The plastic tank of a spraying drone hangs by its shoulder between two rows of weighing modules. Design the piece that carries one side of the shoulder and locates it on two modules.

Datum: the tank's side wall is x 0, the shoulder's underside z 0, and y 0 is midway between the modules.

1. Two M5 inserts in the tank wall stand 1 mm proud, at y ±70, z -16. The moulding's shrinkage shifts them by up to 0.7 mm.
2. The modules' sockets are at x 25, y ±173. Each takes a 12 mm pin, held to your piece by an M5 stud.
3. The modules' bodies begin at x 10. Add no more than 4 mm between shoulder and module.
4. Landing load: 660 N down, shared by the two modules.
5. Crop chemicals.

We need 800 a year.

The piece must spread two point supports along a soft shoulder and reach down to the wall's inserts. An angle does both. I laser-cut it from 2.5 mm 5052-H32, which bends well and resists corrosion, and fold one flange down.

The top is 376 mm long and 17 mm wide, so the 660 N lies on the plastic at only about 0.1 MPa. At each end it widens to a 30 mm long pad that lies on the module's seat. A 5 mm hole there takes a flush clinch stud, and the pin screws on from below.

The flange lies on the proud inserts at x 1. The bend, at 2.5 mm inside radius, ends at x 6, which is 4 mm short of the modules.

The two flange holes are 6.5 mm for M5 screws, so they follow the inserts' scatter. They are drilled after bending, which keeps the bend's tolerance out of their height.

The part in CadQuery (millimetres):

```python
"""Seat strip. The origin is at x 6, y 0, z -2.5 of the brief's datum: where the bend begins, on the underside of the top."""

import math
import cadquery as cq

BOTH = (1, -1)

RAIL_X = 203
WAIST_HALF = 178
INSERT_FLANGE = (14, 1)
INSERT_PASS = 6.5  # the holes over the inserts are wide, for the tank's shrinkage
STRIP_T, STRIP_W, STRIP_PAD, STRIP_LEG, STRIP_SCREW = 2.5, 17, (32, 30), 19, (70, 16)
SEAT_STUD = (5, 10)
CELL_Y = (228, -118)
STRIP_X, STRIP_Y, STRIP_HALF = WAIST_HALF + INSERT_FLANGE[1] + 2 * STRIP_T, sum(CELL_Y) / 2, (CELL_Y[0] - CELL_Y[1] + STRIP_PAD[1]) / 2
STRIP_PINS = [(RAIL_X - STRIP_X, y - STRIP_Y) for y in CELL_Y]


def flange(width, leg, thickness, radius):
    """Bends a tab from a plate that lies on z = 0."""
    outer = radius + thickness
    mid = math.sqrt(0.5)
    return (
        cq.Workplane("XZ")
        .moveTo(0, 0)
        .threePointArc((-radius * mid, radius * mid - radius), (-radius, -radius))
        .lineTo(-radius, -radius - leg)
        .lineTo(-outer, -radius - leg)
        .lineTo(-outer, -radius)
        .threePointArc((-outer * mid, outer * mid - radius), (0, thickness))
        .close()
        .extrude(width / 2, both=True)
    )


def strip_plate():
    """A strip under the tank's shoulder, with a pad and a pin for each of two load cells."""
    wide, long = STRIP_PAD
    half = [(0, STRIP_HALF), (wide, STRIP_HALF), (wide, STRIP_HALF - long), (STRIP_W, STRIP_HALF - long)]
    return (
        cq.Workplane("XY")
        .polyline(half + [(x, -y) for x, y in half[::-1]])
        .close()
        .extrude(STRIP_T)
        .edges("|Z and (not <X)")
        .fillet(4)
        .copyWorkplane(cq.Workplane("XY"))
        .pushPoints(STRIP_PINS)
        .circle(SEAT_STUD[0] / 2)
        .cutBlind(STRIP_T)
    )


STRIP_HOLES = [(e * STRIP_SCREW[0], STRIP_T - STRIP_SCREW[1]) for e in BOTH]

strip = (
    strip_plate()
    .union(flange(2 * STRIP_HALF, STRIP_LEG, STRIP_T, STRIP_T))
    .copyWorkplane(cq.Workplane("YZ"))
    .pushPoints(STRIP_HOLES)
    .circle(INSERT_PASS / 2)
    .cutBlind(-3 * STRIP_T)
)

result = strip
```
